The robot's screen sits on a steel holder whose two legs reach down into the mast, an extruded tube. Tube widths scatter, so between each leg and the tube's wall a gap of 0.7 to 1.7 mm remains. Left open, the screws would draw the thin wall inward and the screen would wobble. Please fill it.

Measured from the tube's top edge downward: the leg is 36 mm wide and reaches to 66. Four M3 screws pass from outside through the tube into the leg. They sit on a pattern 14 wide and 40 high, centred on the leg at 32. A 100 N push on the screen asks about 100 N of grip at each screw. The filling has to go down into the tube together with the holder. Two per robot, 400 a year.

The gap is measured on each tube, so the filling should come in steps. I cut it from DC01 sheet of 0.5, 1 or 1.5 mm; 1 mm is the nominal one. With the thickest one that goes in, 0.2 mm is left at the middle of the range and less than 0.5 at worst, which the screws close. Steel doesn't creep, so the screws keep their grip.

One plate spans all four screws. It is 30 × 56 mm, which leaves 3 mm of the leg free on either side, and its upper edge stays 4 mm below the tube's end, out of sight. The corners are rounded to 3 mm, so they don't catch on the way in.

The holes are 4.5 mm for M3 screws. A shim that sits slightly off on its leg then still lets every screw through. Nothing in its shape holds it there, so before the holder goes down into the tube, each shim is glued to its leg with a drop of thin instant glue in the middle, clear of the holes.

The model, in CadQuery:

```python
"""Neck shim, drawn flat with y up. Its origin is the middle of the hole pattern, 32 below the tube's top edge."""

import cadquery as cq

MAST_HOLES = (14, 40)
SHIM = (30, 56, 1)  # on the holder's legs; cut from 0.5, 1 or 1.5 sheet to suit the measured tube
CLEAR = {3: 3.4, 4: 4.5, 5: 5.5, 6: 6.6, 8: 9}  # clearance holes, ISO 273

shim = (
    cq.Workplane("XY")
    .box(*SHIM, centered=(True, True, False))
    .edges("|Z")
    .fillet(3)
    .faces(">Z")
    .workplane(origin=(0, 0, 0))
    .rarray(*MAST_HOLES, 2, 2)
    .hole(CLEAR[4])
)

result = shim
```
